The body houses a quarter-turn water valve at 16 bar and 110 °C; 20,000 a year. From the ball's centre, X toward the pump, Z up the stem, it holds a 33 mm ball, a 27 mm seat backed at X 15.5, an M36 x 1.5 spigot from its flange at X -19 to -8.7 with a 33.5 x 1.5 O-ring on a 34 mm relief at X -17.5 to -15.2, a 12 mm stem with two 9 x 1.8 O-rings at Z 22.2 and 25.6 and a 16 mm collar that lifts a 1 mm washer against Z 19.8, and a handle with a 22 mm bore from Z 23 and two 4.5 mm ribs between Z 29 and 32.8, along X when open, to be stopped at 5 N m after 90 degrees clockwise. At X 53.5 a pump gasket is clamped with 5 kN by a one-piece G 1 1/2 nut, shoulder bore 41 to 42 mm, fitted last.

The shape is hollow with a side boss, so I cast it in phosphor bronze over one core and turn it from both ends. The parting runs through axis and boss. A third set-up, on the boss, reams the stem's bore for its O-rings, cuts the recess's face and lead-in with a back-facing tool passed through that bore, and mills the lugs, which the parting could not release.

The nut decides the pump end. A 44 mm collar fits its thread core, and two leaning flats narrow the upper half. With a hollow 1.3 mm deep under the 33.5 mm neck, the nut can hook on below and swing over the top. A 40 mm step centres it, and a 36 mm hexagon takes the spanner.

At the other end, a 36.4 mm bore squeezes the O-ring by 20%. It opens outward at 20 degrees so the ring enters uncut.

The stem's 12 mm bore is narrower than its collar, so the stem cannot blow out. On top of the boss, two lugs 4 mm high fill opposite quadrants, set back 2.25 mm from the centre lines. The handle's ribs meet them 90 degrees apart.

The part in CadQuery (millimetres):

```python
"""Body."""

from math import cos, radians, tan
import cadquery as cq

LENGTH = 119
PORT_D = 20
SEAT_D = 27
SEAT_FRONT = 11
SEAT_BACK = 15.5
POCKET_X = SEAT_FRONT + 0.5
JOINT_X = -19
THREAD_D, THREAD_PITCH, THREAD_END = 36, 1.5, -6  # M36 x 1.5
RELIEF_W = 2.3
LAND_W = 1.5
GLAND_D, GLAND_DEPTH = 36.4, LAND_W + RELIEF_W
LEAD_IN, LEAD_ANGLE = 1.7, 20  # opens wider than the ring; the spigot's land keeps the ring behind it
BARREL_D, BARREL_END, TAPER_END = 42, 10.5, 16.5
CHAMBER_D, CHAMBER_END = THREAD_D - THREAD_PITCH, 7.5
BODY_HEX, BODY_HEX_END = 36, 29
NECK_D = 33.5
PAD_X, PAD_W, PAD_Z, PAD_SLOPE = 32, 19, 12, 20  # its foot, inside the neck
NUT_BORE = 41  # the least shoulder bore of a G 1 1/2 union nut that hooks on
STEP_D, STEP_X = NUT_BORE - 1, 47.5  # centres the nut
COLLAR_D, COLLAR_X, FACE_X = 44, 49.5, 53.5  # passes the 44.85 core of a G 1 1/2 nut (ISO 228)
FACE_D, FACE_BEVEL = 40, 2.3
COLLAR_FLAT, COLLAR_FLAT_R, COLLAR_LEAN = 18.3, 55, 16  # two bowed flats narrow the upper lobe
HOLLOW_X, HOLLOW_DEPTH = 37.5, 1.3  # under the neck: the nut's shoulder dips in here to swing over the upper lobe
HOLLOW_R, HOLLOW_BLEND = 22, 12  # across and along the neck
MOUTH_D = 29.5
MOUTH_DEPTH, WATERWAY_D, WATERWAY_X = 8, 25, 26
BOSS_D, BOSS_TOP = 24, 22.5
TURRET_D, TURRET_Z, LUG_Z = 21, 28.5, 32.5  # two lugs stop the handle
RECESS_D, RECESS_Z, RECESS_LEAD = 17, 19.8, 0.4  # for the stem's collar
STEM_D = 12
STOP_T = 4.5
COLLAR = [(FACE_X, FACE_D / 2), (FACE_X - FACE_BEVEL, COLLAR_D / 2, 2), (COLLAR_X, COLLAR_D / 2)]
STEP = [(STEP_X, STEP_D / 2), (COLLAR_X, STEP_D / 2, 0.4)]
MOUTH = [(FACE_X, MOUTH_D / 2 + 0.4), (FACE_X - 0.4, MOUTH_D / 2), (FACE_X - MOUTH_DEPTH, MOUTH_D / 2),
         (FACE_X - MOUTH_DEPTH - 4, WATERWAY_D / 2)]
CHAMBER = [(JOINT_X, GLAND_D / 2 + LEAD_IN * tan(radians(LEAD_ANGLE))), (JOINT_X + LEAD_IN, GLAND_D / 2), (JOINT_X + GLAND_DEPTH, GLAND_D / 2),
           (JOINT_X + GLAND_DEPTH + 0.2, THREAD_D / 2), (THREAD_END, THREAD_D / 2), (THREAD_END, CHAMBER_D / 2),
           (CHAMBER_END, CHAMBER_D / 2), (POCKET_X, SEAT_D / 2), (SEAT_BACK, SEAT_D / 2), (SEAT_BACK, PORT_D / 2),
           (SEAT_BACK + 3, PORT_D / 2), (WATERWAY_X, WATERWAY_D / 2)]


def turned(points, plane="XY"):
    """A turned shape with its corners rounded: on XY about X, on ZX about Z."""
    half = cq.Sketch().polygon([p[:2] for p in [*points, points[0]]])
    for x, y, radius in [p for p in points if len(p) > 2]:
        half = half.reset().vertices(cq.NearestToPointSelector((x, y))).fillet(radius)
    return cq.Workplane(plane).placeSketch(half.reset()).revolve(360, (0, 0, 0), (1, 0, 0))


def joined(base, tool):
    """The union of the two, with the edges where they meet selected."""
    def on_both(edge):
        middle = cq.Vertex.makeVertex(*edge.positionAt(0.5).toTuple())
        return max(middle.distance(base.val()), middle.distance(tool.val())) < 1e-3

    return base.union(tool).edges().filter(on_both)


def collar_flats():
    """What the two leaning flats take off the collar."""
    plane = cq.Workplane("YZ", origin=(STEP_X - 3, 0, 0))
    kept = plane.circle(COLLAR_D).extrude(15)
    for angle in (COLLAR_LEAN, 180 - COLLAR_LEAN):
        kept = kept.intersect(
            plane.polarArray(COLLAR_FLAT_R - COLLAR_FLAT, angle + 180, 360, 1).circle(COLLAR_FLAT_R).extrude(15)
        )
    return plane.circle(COLLAR_D / 2 + 5).extrude(15).cut(kept)


def pad(diameter):
    """The tongue on top of the neck, turned over to that diameter."""
    return (
        cq.Workplane("XY", origin=(PAD_X + LENGTH / 2, 0, PAD_Z))
        .slot2D(LENGTH, PAD_W)
        .extrude(diameter / 2 - PAD_Z + 1, taper=PAD_SLOPE)
        .intersect(cq.Workplane("YZ").circle(diameter / 2).extrude(COLLAR_X))
    )


hexagon = (
    cq.Workplane(cq.Plane(origin=(BARREL_END - 2, 0, 0), xDir=(0, 0, 1), normal=(1, 0, 0)))
    .polygon(6, BODY_HEX / cos(radians(30)))
    .extrude(BODY_HEX_END)
    .edges("|X")
    .fillet(4)
    .intersect(turned([(0, 0), (0, BARREL_D / 2), (BODY_HEX_END - 2.5, BARREL_D / 2), (BODY_HEX_END, NECK_D / 2 - 1.5),
                       (BODY_HEX_END, 0)]))
    .edges(cq.selectors.BoxSelector((BODY_HEX_END - 2.5, -BODY_HEX, -BODY_HEX), (BODY_HEX_END - 0.8, BODY_HEX, BODY_HEX)))
    .fillet(1)
)

body = turned([(JOINT_X, 0), (JOINT_X, BARREL_D / 2), (BARREL_END, BARREL_D / 2, 6), (TAPER_END, NECK_D / 2, 5),
               (COLLAR_X, NECK_D / 2), (COLLAR_X, 0)])
body = joined(body, cq.Workplane("XY").circle(BOSS_D / 2).extrude(LUG_Z)).fillet(2.5)
blends = joined(body, hexagon).sort(lambda e: e.positionAt(0.5).x)
body = blends[:-1].fillet(3)
body = body.edges(cq.NearestToPointSelector((BODY_HEX_END, 0, 0))).fillet(1.5)
body = joined(body, pad(STEP_D)).fillet(1.8)
body = body.union(turned([(STEP_X - 4, 0), (STEP_X - 4, NECK_D / 2 - 0.1), (STEP_X - 1.6, NECK_D / 2 - 0.1, 3), *STEP,
                          *COLLAR[::-1], (FACE_X, 0)]))
body = body.cut(collar_flats())
hollow = cq.Solid.makeTorus(HOLLOW_R + HOLLOW_BLEND, HOLLOW_BLEND,
                            cq.Vector(HOLLOW_X, 0, HOLLOW_R + HOLLOW_DEPTH - NECK_D / 2), cq.Vector(1, 0, 0))
body = body.cut(cq.Workplane(obj=hollow))
body = body.cut(turned([(JOINT_X, 0), *CHAMBER, *MOUTH[::-1], (FACE_X, 0)]))

# Turret under the handle, with two lugs left standing
body = body.cut(cq.Workplane("XY", origin=(0, 0, BOSS_TOP)).circle(BOSS_D).circle(TURRET_D / 2).extrude(LUG_Z))
sweep_room = cq.Workplane("XY", origin=(-STOP_T / 2, STOP_T / 2 - BOSS_D, TURRET_Z)).box(BOSS_D, BOSS_D, LUG_Z, centered=False)
body = body.cut(sweep_room).cut(sweep_room.rotate((0, 0, 0), (0, 0, 1), 180))

# Stem bore, with the recess for the stem's collar and a lead-in for the O-rings
body = body.cut(turned([(0, 0), (0, RECESS_D / 2), (RECESS_Z, RECESS_D / 2), (RECESS_Z, STEM_D / 2 + RECESS_LEAD),
                        (RECESS_Z + RECESS_LEAD * tan(radians(60)), STEM_D / 2), (LUG_Z, STEM_D / 2), (LUG_Z, 0)], "ZX"))

result = body
```
